A roller holds a circuit breaker's charged closing springs by stopping a tooth on a 6 mm thick latch disc. Two equal plates, one on each side of the disc, carry the roller and swing together to release it. Design the plate. Places are (back, up) in mm from its pivot, with the roller engaged.
- Pivot: a fixed 9.9 mm pin.
- Roller: hardened, 14 mm across, on a 5 mm dowel at (-30.4, -10.1).
- Release: a link pushes back a 5 mm peg at (-20.4, 35.6). The tooth is free after 6.2°.
- Return spring: hooked on a 5 mm dowel at (14, 0).
- The dowels and the peg also join the plates, and must not work loose.
- The tooth pulls the roller away from the pivot with 240 N, and lands on it with about 1 J at each charging.
- A flag swings 5.1 mm from the disc's side.
- 3,000 plates a year; 10,000 operations.

Straddling the disc puts the tooth's pull midway between two plates, so neither is twisted. Each takes 120 N, and beside the roller's dowel that is 120 / (6 x 3) = 7 MPa. The rest of the strength is there for the blow at the end of charging.

Three arms run from the pivot to the roller, the peg and the spring, each by the shortest way. They taper from an 8.5 mm radius at the pivot to 5.5 mm at the dowels, which leaves 3 mm of steel or more round every hole.

The plate is 3 mm thick. With 0.6 mm of running clearance it takes 3.6 of the 5.1 mm between disc and flag.

It is laser-cut from S355 and zinc-plated. The roller takes the wear, so the plate isn't hardened. The holes are reamed in a jig, to keep the roller parallel to the tooth: 10 mm at the pivot, and 0.02 mm under size for the dowels, which are pressed in.

The part in CadQuery (millimetres):

```python
"""Closing prop. One of two plates that three dowels join. The roller between them rests on the latch disc and stops its tooth just past dead centre."""

from math import acos, atan2, cos, degrees, dist, radians, sin
import cadquery as cq


def polar(centre, radius, angle):
    return (centre[0] + radius * cos(radians(angle)), centre[1] + radius * sin(radians(angle)))


def heading(a, b):
    return degrees(atan2(b[1] - a[1], b[0] - a[0]))


def seen_from(origin, point):
    return (point[0] - origin[0], point[1] - origin[1])


def knee(a, from_a, b, from_b):
    """Where two links from a and b meet, to the right of the line from a to b."""
    span = dist(a, b)
    return polar(a, from_a, heading(a, b) - degrees(acos((from_a**2 + span**2 - from_b**2) / (2 * from_a * span))))


O = (0, 0)
TIGHT = 0.02  # a dowel's hole is reamed this much under size
CAM_SHAFT = (0, 108)
DISC_R = 32
PAWL_R = 46
HOLD_ANGLE = 75
HOLD_PAWL = polar(CAM_SHAFT, PAWL_R, HOLD_ANGLE)
PROP_T = 3
PROP_ARM = 32
PROP_ROLLER_R = 7
PROP_DOWEL = 5
PROP_ROLLER, PROP_PEG, PROP_EAR = knee(HOLD_PAWL, PROP_ARM, CAM_SHAFT, DISC_R + PROP_ROLLER_R), (-8.5, 188), polar(HOLD_PAWL, 14, 0)


def lever(hub_r, tip, tip_r):
    """An arm from the centre of the hub to a round tip, its sides the common tangents of hub and tip."""
    way, spread = heading(O, tip), degrees(acos((hub_r - tip_r) / dist(O, tip)))
    return (
        cq.Workplane("XY")
        .moveTo(*O)
        .lineTo(*polar(O, hub_r, way - spread))
        .lineTo(*polar(tip, tip_r, way - spread))
        .threePointArc(polar(tip, tip_r, way), polar(tip, tip_r, way + spread))
        .lineTo(*polar(O, hub_r, way + spread))
        .close()
        .extrude(PROP_T)
    )


dowels = [seen_from(HOLD_PAWL, point) for point in (PROP_ROLLER, PROP_PEG, PROP_EAR)]

# The three arms together close the ring round the hub
plate = cq.Workplane("XY")
for dowel in dowels:
    plate = plate.union(lever(8.5, dowel, 5.5))

holes = (
    cq.Workplane("XY")
    .circle(10 / 2)
    .extrude(PROP_T)
    .pushPoints(dowels)
    .circle((PROP_DOWEL - TIGHT) / 2)
    .extrude(PROP_T)
)

result = plate.cut(holes)
```
